Round the lens of a toy drone's camera goes a bright metallic ring, the one shiny accent on a black housing.

Datum: centre of the ring's outer face; z runs into the housing; mm.

- Recess in the housing: 16.4 across, floor at z 1.0. The ring bears on this floor and is glued to it.
- Hole through the floor: 1.3 across, 1.0 deep, at x 7.45, y 0. It is free for use.
- Smoked window inside the ring: 13.7 across, 1.0 thick, flush with it.
- No mark may show on the front or the edges.
- Load: handling only. Dry, 0 to 35 °C.
- 200,000 a year.

A bright look at little mass suggests plated plastic, and ABS takes chrome well. The ring is injection moulded and then plated, about 25 µm thick.

The outside is 15.9 mm, which leaves 0.25 mm all round in the recess. The bore is 13.94 mm, 0.12 mm clear of the window all round, so the plating cannot make it bind. What remains is a band just under 1 mm wide and 1 mm thick.

Such a narrow band has no place for a gate that would stay unseen. I put the gate on the end of a peg on the back, 0.8 mm across and 0.6 mm long. It stands free in the floor's hole, so a rough gate mark cannot lift the ring off its seat.

The model, in build123d:

```python
"""Lens ring."""

import math
from build123d import *

DRAFT = 1
SHUT_OFF = 3  # lean of the edges and faces along which a mould's halves shut on each other
RING_D = 15.9
GLASS_D = 13.7
GLASS_T = 1
PEG_D = 0.8
PEG_L = 0.6
RING_PEG_X = 7.45
LEAN, SHUT_LEAN = (math.tan(math.radians(angle)) for angle in (DRAFT, SHUT_OFF))


def post(x, y, d, root, tip):
    """A drafted round post, d across at its tip."""
    way = 1 if tip > root else -1
    return Solid.make_cone(d / 2 + abs(tip - root) * LEAN * 0.7, d / 2, abs(tip - root), Plane((x, y, root), z_dir=(0, 0, way)))


with BuildPart() as ring:
    with BuildSketch():
        Circle(RING_D / 2)
        Circle(GLASS_D / 2 + 0.12, mode=Mode.SUBTRACT)
    extrude(amount=GLASS_T)
    add(post(RING_PEG_X, 0, PEG_D, GLASS_T, GLASS_T + PEG_L))

result = ring.part
```
